The fork carries a drone's camera ball between its roll motor and its pitch axis. Datum: ball centre, y backwards along the roll axis, x along the pitch axis.

The ball has a radius of 52 mm. The roll motor's face is at y = 61. The pitch motor's face is at x = 58 and an idle bearing's at x = -58. Both of these are already on the ball, and the ball goes in from the front. All three are 36 mm across with four M2.5 threads on a 24 mm circle, and each has a 12 mm boss 1.5 mm high. The screws are 8 mm long and should enter about 4 mm.

Thin leads come out of the roll motor's hollow shaft and must reach the pitch motor's without hanging free. The ball side weighs about 0.35 kg and sees 5 g; the roll motor gives 0.18 N m. We need 80 a year, one per aircraft.

The ball arrives with its motor and bearing attached, so their bosses can't drop into round holes. They slide into slots from the front, 12.7 mm wide and 2 mm deep, past a small lead-in. The fit is loose on purpose: the ball's own bearings line it up while the screws close.

Only the roll motor gets a true seat, 12.1 mm. Sintered holes come out small, so this one is reamed in a jig.

The fork is black PA12, 6 mm thick and 26 mm high, bent round the ball with 3 mm of air behind it. Load is light: 0.35 kg at 5 g is 17 N. Round pads of 40 mm at the sides and 36 mm at the back support the motors' faces.

Screw heads are sunk, which leaves 4 mm under them and 4 mm of thread for an 8 mm screw. A groove 5 mm wide and 4 mm deep in the inner face takes the leads from the roll motor round to the pitch motor, and runs on to the front of that motor's pad. The leads are 1.2 mm thick and pass under the motor's boss as the ball slides in: the slot alone would leave them 0.5 mm there, and the groove leaves 2.5 mm. It doesn't hold them by itself: it is open toward the ball, and a pull would draw them out of the bends and against the ball, which turns 3 mm from the fork's back. So they are fixed in the groove, but only once the ball is in: they already run into its motor, which slides back 38 mm across the pad, and leads fixed earlier would leave that much slack to be pinched behind it. Draw the slack back through the roll motor's shaft as the ball goes in, and screw the ball down. Then press the leads into the groove and fix them with dabs of neutral-cure silicone from a thin blunt needle, at the back and at both bends, none standing above the inner face. The ball leaves 3 mm for the needle at the back and over 9 mm at the bends, and must stay still until the dabs have cured. Before the ball comes out again, pick the dabs out and feed the slack back in through the roll motor's shaft, or the pitch motor strains the leads as it slides forward.

CAD program (build123d, mm):

```python
"""Camera fork."""

from collections import namedtuple
from math import cos, radians, sin
from build123d import *

def sind(a): return sin(radians(a))


def cosd(a): return cos(radians(a))


def polar(r, a): return (r * cosd(a), r * sind(a))


def ring(r, count, start=0): return [polar(r, start + 360 * k / count) for k in range(count)]


Drill = namedtuple("Drill", "at along d depth kind pitch", defaults=("plain", None))  # kind: plain, tap, ream or sink
DOWN = (0, 0, -1)
ON_BASE = (Align.CENTER, Align.CENTER, Align.MIN)
CLEAR = {2.2: 2.5, 2.5: 2.9, 3: 3.4, 4: 4.5}  # clearance holes
SINK = 6.72  # countersink of ISO 10642 M3
BALL_AT = (0, -75, 146)
CHEEK_X = 45
ROLL_TILT = 25
ROLL_MOTOR = (36, 18)
PITCH_MOTOR = (36, 13)
GIMBAL_SCREWS = ring(12, 4, 45)
GIMBAL_GRIP = 4
SHAFT_BORE = 8
HUB_PILOT, HUB_SEAT, HUB_SLOT = (12, 1.5), 12.1, 12.7  # a boss centres each face of the gimbal's joints in a reamed seat; the fork's slots are left as sintered
FORK_T, FORK_H, FORK_BACK, FORK_KNEE, FORK_EYE_R = 6, 26, 55, (30, 28), 20
FORK_X = CHEEK_X + PITCH_MOTOR[1]


def spot(place, x=0, y=0, z=0):
    return list((place * Pos(x, y, z)).position)


def heading(place, x=0, y=0, z=0):
    return list((place * Pos(x, y, z)).position - place.position)


FLIP = Rot(180, 0, 0)
BALL = Pos(*BALL_AT)
FORK = BALL * Rot(ROLL_TILT, 0, 0)
PITCH_PLACE, IDLER_PLACE = (FORK * Rot(0, 90 * side, 0) * Pos(0, 0, FORK_X) * FLIP for side in (1, -1))


def section(points):
    """A closed half section of (radius, height) points, to revolve."""
    with BuildSketch(Plane.XZ) as sketch:
        with BuildLine():
            Polyline(*points, close=True)
        make_face()
    return sketch.sketch


def drill(holes):
    if holes:
        add([Solid.make_cylinder(h.d / 2, h.depth, Plane(origin=h.at, z_dir=h.along)) for h in holes], mode=Mode.SUBTRACT)
    for h in holes:
        if h.kind == "sink":
            add(Solid.make_cone(SINK / 2, 0, SINK / 2, Plane(origin=h.at, z_dir=h.along)), mode=Mode.SUBTRACT)


def holes_down(points, z, d, depth, kind="plain"):
    return [Drill((x, y, z), DOWN, d, depth, kind) for x, y in points]


def moved(place, holes):
    return [h._replace(at=tuple(spot(place, *h.at)), along=tuple(heading(place, *h.along))) for h in holes]


def turned(points, holes=()):
    with BuildPart() as piece:
        revolve(section(points), Axis.Z)
        drill(holes)
    return piece.part


def hub_seat(place, depth):
    return moved(place, holes_down([(0, 0)], 0, HUB_SEAT, depth, "ream"))


def lead_in(seats):
    for h in seats:
        add(Solid.make_cone(h.d / 2 + 0.3, h.d / 2, 0.3, Plane(origin=h.at, z_dir=h.along)), mode=Mode.SUBTRACT)


def motor_seat(place, thickness):
    """Counterbored holes for a gimbal motor whose face lies on place, with the piece behind it."""
    drill(moved(place, holes_down(GIMBAL_SCREWS, 0, CLEAR[2.5], GIMBAL_GRIP) + holes_down(GIMBAL_SCREWS, -GIMBAL_GRIP, 5.2, thickness - GIMBAL_GRIP + 0.1)))


def fork_line(depth):
    """Half of the fork's plan, depth out from its inner face."""
    return [(0, FORK_BACK + depth), (FORK_KNEE[0] + 0.4 * depth, FORK_BACK + depth), (FORK_X + depth, FORK_KNEE[1] + 0.4 * depth), (FORK_X + depth, 0)]


def fork_band(inner, outer):
    with BuildSketch() as band:
        with BuildLine():
            a, b = fork_line(inner), fork_line(outer)
            FilletPolyline(*a, radius=14 + inner)
            FilletPolyline(*b, radius=14 + outer)
            Line(a[0], b[0])
            Line(a[3], b[3])
        make_face()
    return band.sketch


FORK_FACE = Pos(0, FORK_BACK + FORK_T, 0) * Rot(-90, 0, 0)
FORK_SEAT = hub_seat(FORK_FACE, FORK_T)

seats, roll = [FORK.inverse() * p for p in (PITCH_PLACE, IDLER_PLACE)], FORK_FACE
with BuildPart() as fork:
    extrude(fork_band(0, FORK_T), FORK_H / 2, both=True)
    mirror(about=Plane.YZ)
    with Locations(*[p * FLIP for p in seats]):
        Cylinder(FORK_EYE_R, FORK_T, align=ON_BASE)
    with Locations(roll * FLIP):
        Cylinder(ROLL_MOTOR[0] / 2, FORK_T, align=ON_BASE)
    # the ball slides in past a lead-in; its two bosses run loosely in slots, and its own bearings line it up as the screws close
    with BuildPart(mode=Mode.SUBTRACT):
        with Locations(*seats):
            add(turned([(FORK_EYE_R - 1, 0), (FORK_EYE_R + 0.1, 0), (FORK_EYE_R + 0.1, -1.1)]))
        split(bisect_by=Plane.XZ)
    with BuildSketch(Plane.YZ):
        with Locations((-FORK_EYE_R, 0)):
            SlotCenterToCenter(2 * FORK_EYE_R, HUB_SLOT)
    extrude(amount=FORK_X + HUB_PILOT[1] + 0.5, both=True, mode=Mode.SUBTRACT)
    extrude(fork_band(-1, FORK_T - 2), 2.5, both=True, mode=Mode.SUBTRACT)  # cable groove; dabs of silicone fix the leads in it once the ball is in
    # it runs on to the pad's front, so that the leads pass under the pitch motor's boss as the ball slides in
    Box(FORK_X + FORK_T - 2, 2 * FORK_EYE_R, 5, align=(Align.MIN, Align.MAX, Align.CENTER), mode=Mode.SUBTRACT)
    for place in (*seats, roll):
        motor_seat(place, FORK_T)
    drill(FORK_SEAT + moved(seats[0], holes_down([(0, 0)], 0, SHAFT_BORE + 2, FORK_T - 2)))
    lead_in(FORK_SEAT)

result = fork.part
```
